An exoskeleton's ankle drive turns a frame that holds the foot by two cross bars, one ahead of the ankle and one behind. We need the plate that joins the drive to both bars on the outer side. Datum: ankle axis, on the gear's output face.

- Gear output: 20 mm pilot bore, eight M8 threads 12 mm deep on a 42 mm circle; the fixed case lies 1 mm behind the face.
- Cross bars: ends level with the output face, 15 mm thick and 48 mm high, centred 98.5 mm behind the axis and 148.5 mm ahead of it.
- Each bar end: two M6 threads 7 mm above and below the axis's height, and two 5 mm dowels at 18.5 mm, standing 8 mm proud.
- Load: 217 Nm either way, all through this plate, and a share of 950 N of weight.
- The foot's load acts on the bars 182 mm inward of the output face. A second plate joins their inner ends, 103 mm inward of that face, and turns freely on a bearing.
- Mass counts, since it swings with the foot.
- Quantity: two a year.

The bars are 247 mm apart, so 217 Nm reaches them as a pair of forces of 217 / 0.247 = 880 N. These act beyond the inner plate, which gets 880 × 182 / 103 = 1555 N from each bar, or 384 Nm. Its bearing can't hold that, so the bars bring it back to this plate as a twist of about 192 Nm each. Two M6 with 15 kN of preload grip each bar with about 3.9 kN at a friction of 0.13. That covers the straight forces of torque and weight, but at 7 mm from the middle it holds only some 27 Nm of the twist. The dowels must pass the rest, so they can't be left out. Even with all of it, each bears 192 / 0.037 = 5.2 kN, which presses on its hole with 130 MPa; 7075-T6 stands that.

I mill the plate from 7075-T6, 10 mm thick and 262 mm long. It is a 76 mm disc round the gear's screws, with an arm to each bar that narrows to the bar's 48 mm. The arms bend in their own plane, so the metal belongs at their upper and lower edges. One pocket in each arm, cut 8 mm deep from the hidden side, leaves those edges at full thickness and a 2 mm skin between them.

A 3 mm spigot centres the plate on the gear. The M6 heads are sunk by 6.5 mm.

CAD program (build123d, mm):

```python
"""Outer ankle cheek. The ankle's axis is x, outward, and y points backward; the gear's output face lies at x = 72."""

import math
from types import SimpleNamespace
from build123d import *

X = Vector(1, 0, 0)
ANKLE_Y = 80
PLAY = 0.04  # off the spigot's diameter
LEAD = 0.5  # lead-in chamfers
CLEARANCE = {3: 3.4, 4: 4.5, 5: 5.5, 6: 6.6, 8: 9}
COUNTERBORE = {3: 6, 4: 8, 5: 9.5, 6: 11, 8: 14}
DOWEL_SLIP = 5.03
GEAR = SimpleNamespace(size=25, flange=107, body=86, cup=63, face=72, pilot=67, circle=96, screws=10, carrier=74,
                       output_pilot=20, output_circle=42, output_screw=8, output_depth=12, grams=(560, 400, 140))
OUTPUT_SCREWS = 8
CHEEK = 10
OUTER_CHEEK = 76
CHEEK_SINK, OUTPUT_SINK = 6.5, 5
BRIDGE_WIDE = 48
BRIDGE_Z = -63
FORK_SCREWS, FORK_DOWELS = [(y, BRIDGE_Z) for y in (7, -7)], [(y, BRIDGE_Z) for y in (18.5, -18.5)]
FOOT_Y = 55
ANKLE_BACK = ANKLE_Y - FOOT_Y
TRAY_LONG = 252
POST_GAP = 2
POST_FACE = TRAY_LONG / 2 + POST_GAP
GIMBAL_THICK, GIMBAL_HIGH, GIMBAL_GROOVE = 15, BRIDGE_WIDE, 3  # a cross bar; an upright from the foot sits in its groove
GIMBAL_FACE = POST_FACE + GIMBAL_GROOVE
GIMBAL_Y = GIMBAL_FACE - GIMBAL_THICK / 2
GIMBAL_SCREWS, GIMBAL_DOWELS = ([(way * GIMBAL_Y - ANKLE_BACK, z) for way in (1, -1) for z, _ in spots] for spots in (FORK_SCREWS, FORK_DOWELS))


def facing(spot, out):
    """A place on a face whose outward normal is out."""
    return Plane(origin=spot, z_dir=out).location


def circle(diameter, count, start=0):
    return [(diameter / 2 * math.cos(a), diameter / 2 * math.sin(a)) for a in (math.radians(start + 360 * k / count) for k in range(count))]


def on_x(x, spots):
    return [(x, y, z) for y, z in spots]


def section(points):
    """Half a section through a round piece, from (diameter, z) points."""
    points = [p for k, p in enumerate(points) if p != points[k - 1]]
    return Face(Wire.make_polygon([(d / 2, 0, z) for d, z in points]))


def sink(spots, out, wall):
    """Cuts a round hole at each spot; wall lists (diameter, depth) from the mouth down."""
    cutter = Solid.revolve(section([(0, 0)] + [(d, -z) for d, z in wall] + [(0, -wall[-1][1])]), 360, Axis.Z)
    with Locations(*[facing(spot, out) for spot in spots]):
        add(cutter, mode=Mode.SUBTRACT)


def bored(spots, out, *steps, lead=LEAD):
    """A stepped bore: (diameter, down to depth) for each step."""
    starts = [0] + [z for _, z in steps]
    wall = [point for (d, z), z0 in zip(steps, starts) for point in ((d, z0), (d, z))]
    sink(spots, out, [(steps[0][0] + 2 * lead, 0), (steps[0][0], lead)] + wall[1:])


def counterbored(spots, out, m, sunk, depth):
    bored(spots, out, (COUNTERBORE[m], sunk), (CLEARANCE[m], depth), lead=0)


def slip_holes(spots, out, depth):
    """For dowels that come from the side of out."""
    bored(spots, out, (DOWEL_SLIP, depth))


def spigot(spot, out, d, high, lead=LEAD):
    with Locations(facing(spot, out)):
        add(Solid.revolve(section([(0, 0), (d, 0), (d, high - lead), (d - 2 * lead, high), (0, high)]), 360, Axis.Z))


def tangent(radius, point, side):
    """Where a line from point touches a circle about the origin."""
    angle = math.atan2(point[1], point[0]) + side * math.acos(radius / math.hypot(*point))
    return radius * math.cos(angle), radius * math.sin(angle)


def corners_at(sketch, test):
    return [v for v in sketch.vertices() if test(v.X, v.Y)]


def cheek_outline(diameter, *ends):
    """A disc that runs out to each end, a list of corners."""
    with BuildSketch(mode=Mode.PRIVATE) as outline:
        Circle(diameter / 2)
        for corners in ends:
            Polygon((0, 0), tangent(diameter / 2, corners[0], -1), *corners, tangent(diameter / 2, corners[-1], 1), align=None)
        fillet(corners_at(outline, lambda y, z: math.hypot(y, z) > diameter / 2 + 1), 4)
    return outline.sketch_local


GIMBAL_ENDS = [[(way * GIMBAL_FACE - ANKLE_BACK, way * z) for z in (-GIMBAL_HIGH / 2, GIMBAL_HIGH / 2)] for way in (1, -1)]


def outer_cheek(ends, screws, dowels, *pockets):
    """pockets: the middle and the size of each hollow in its hidden face."""
    face = GEAR.face + CHEEK
    with BuildPart() as cheek:
        extrude(Plane.YZ.offset(GEAR.face) * cheek_outline(OUTER_CHEEK, *ends), CHEEK, dir=X)
        spigot((GEAR.face, 0, 0), -X, GEAR.output_pilot - PLAY, 3)
        with BuildSketch(Plane.YZ.offset(GEAR.face)):
            for spot, size in pockets:
                with Locations(spot):
                    RectangleRounded(*size, 7)
        extrude(amount=CHEEK - 2, mode=Mode.SUBTRACT)
        counterbored(on_x(face, circle(GEAR.output_circle, OUTPUT_SCREWS)), X, GEAR.output_screw, OUTPUT_SINK, CHEEK)
        counterbored(on_x(face, screws), X, 6, CHEEK_SINK, CHEEK)
        slip_holes(on_x(GEAR.face, dowels), -X, CHEEK)
    return cheek.part


result = outer_cheek(GIMBAL_ENDS, GIMBAL_SCREWS, GIMBAL_DOWELS, ((-87, 0), (102, 38)), ((62, 0), (52, 40)))
```
